Design the arm that holds a front motor of a small quadcopter. Positions are across from the craft's centre line and ahead of the main board's centre. The motor's axis is at (70.2, 34.3). Its four M2 screws sit on a 12 mm circle, at 45 degrees to the arm, and its shaft end, 4 mm across with its clip, reaches 1.8 mm below the seat. Two plates clamp the root with M2 screws at (14.7, 20.5) and (17, 4), and a board screw passes at (12.75, 12.75), or at (10, 10) for a board with a 20 mm mount. The plates let go about 50 mm from the motor. Other arms fill the space across the centre line and behind the board's centre. Three 1.4 mm leads lie side by side on top. The rotor lifts with 5.5 N. In a crash the arm must bend, not splinter. Mass is critical. Left and right are both needed, 4,000 a year in all.

Bending without splinters points to metal, and 7075-T6 gives the most strength for its mass among common sheets. I mill the arm from 3.5 mm sheet with through cuts only. Turned over, the same piece serves the other side, so one program makes all 4,000.

The beam is 8.5 mm wide. A slot of 26 x 4.3 mm under the leads saves about 1 g. Near its inner end, 35 mm from the motor, thrust gives 5.5 x 35 / (4.2 x 3.5² / 6) = 22 MPa. With yield near 500 MPa, the arm starts to bend at roughly 120 N on the motor.

A 5 mm hole clears the shaft and clip. The root fills its quarter up to 0.05 mm from each dividing line, so neighbouring arms stand 0.1 mm apart, and butt and steady each other only once a knock has shifted them. Windows between the root screws take out metal that the clamping plates make unnecessary.

CAD program (build123d, mm):

```python
"""Front arm, drawn for the left side. x runs outward from the craft's centre line and y to the rear;
the main board's centre is at x = 0, y = -17.3, and z = 0 is the arm's underside."""

import math
from build123d import *

FRONT_MOTOR, FRONT_ANGLE = (70.2, -51.6), -22
REAR_ANGLE = 45
ARM_T = 3.5
M2_CLEAR = 2.2
STACK_Y = -17.3
STACK_PITCH = 25.5
SPARE_PITCH = 20
FRONT_ROOT = [(14.7, -37.8), (17, STACK_Y - 4)]
POCKET_R = 1.1
ROOT_WINDOWS = [[(1, 6.2), (6, 6.2), (6.7, 10.4), (11.6, 15.6), (9.2, 19.6), (6.2, 16.1), (1, 16.1)], [(6.2, 1), (14.4, 1), (14.8, 10.2), (10.4, 6.5), (6.2, 5.9)]]  # from the board's centre
ARM_SLOT_W, ARM_SLOT_BRIDGE, ARM_SLOTS = 4.3, 1.5, {FRONT_ANGLE: (-11, -37, 1), REAR_ANGLE: (-11, -55, 2)}  # from, to, how many
ARM_W, WAIST, ROOT_GAP, ROOT_WINDOW = 8.5, 21.7, 0.05, 8
MOTOR_PCD, SHAFT_RELIEF = 12, 5  # 12 mm motor mount, 4 x M2
MOTOR_PAD = [(-10, ARM_W / 2, 6), (-4.8, 7, 2.5), (0.3, 6.1, 6), (6.6, 7.1, 1), (11.3, 0, 1)]  # along and across the arm
FRONT_ROOT_EDGE = [(16.5, -40.8, 2), (12, -40.8, 2), (6, -36, 2), (ROOT_GAP, -36, 0.5)]


def outline(corners, r=0):
    """A face through corners; each is rounded by its own radius, or by r."""
    with BuildSketch() as sketch:
        Polygon(*[c[:2] for c in corners], align=None)
        for c in corners:
            if radius := c[2] if len(c) > 2 else r:
                fillet(sketch.vertices().sort_by_distance((c[0], c[1], 0))[0], radius)
    return sketch.sketch


def on_arm(motor, angle, u, v, *rest):
    """The place u along and v across an arm, from its motor."""
    c, s = math.cos(math.radians(angle)), math.sin(math.radians(angle))
    return (motor[0] + u * c - v * s, motor[1] + u * s + v * c, *rest)


def arm_edge(motor, angle, side, x, r):
    """The corner where an arm's straight edge reaches x."""
    x0, y0 = on_arm(motor, angle, 0, side * ARM_W / 2)
    return (x, y0 + (x - x0) * math.tan(math.radians(angle)), r)


def motor_screws():
    return PolarLocations(MOTOR_PCD / 2, 4, 45, rotate=False)


def arm(motor, angle, root, screws, quarter):
    pad = [(u, -v, r) for u, v, r in MOTOR_PAD] + MOTOR_PAD[-2::-1]
    outer, inner, count = ARM_SLOTS[angle]
    pitch = (outer - inner + ARM_SLOT_BRIDGE) / count
    with BuildPart() as part:
        with BuildSketch():
            add(outline([on_arm(motor, angle, *c) for c in pad] + root))
            with Locations(*screws, *[(p / 2, STACK_Y + quarter * p / 2) for p in (STACK_PITCH, SPARE_PITCH)]):
                Circle(M2_CLEAR / 2, mode=Mode.SUBTRACT)
            with Locations(Location(motor, angle)):
                Circle(SHAFT_RELIEF / 2, mode=Mode.SUBTRACT)
                with motor_screws():
                    Circle(M2_CLEAR / 2, mode=Mode.SUBTRACT)
                with Locations(((outer + inner) / 2, 0)), GridLocations(pitch, 0, count, 1):
                    SlotOverall(pitch - ARM_SLOT_BRIDGE, ARM_SLOT_W, mode=Mode.SUBTRACT)
            for window in ROOT_WINDOWS:
                add(outline([(x, STACK_Y + quarter * y) for x, y in window], POCKET_R), mode=Mode.SUBTRACT)
        extrude(amount=ARM_T)
    return part.part


def root_corner(quarter):
    """An arm's inner corners, from the waist to the centre line; the four roots stand 0.1 mm apart."""
    half, butt = ROOT_WINDOW / 2, STACK_Y + quarter * ROOT_GAP
    return [(WAIST, butt, 0.5), (half, butt, 0.5), (half, STACK_Y + quarter * half, 1.1), (ROOT_GAP, STACK_Y + quarter * half, 0.5)]


at = (FRONT_MOTOR, FRONT_ANGLE)
root = [arm_edge(*at, 1, WAIST, 10), *root_corner(-1), *FRONT_ROOT_EDGE[::-1], arm_edge(*at, -1, 23, 8)]

result = arm(*at, root, FRONT_ROOT, -1)
```
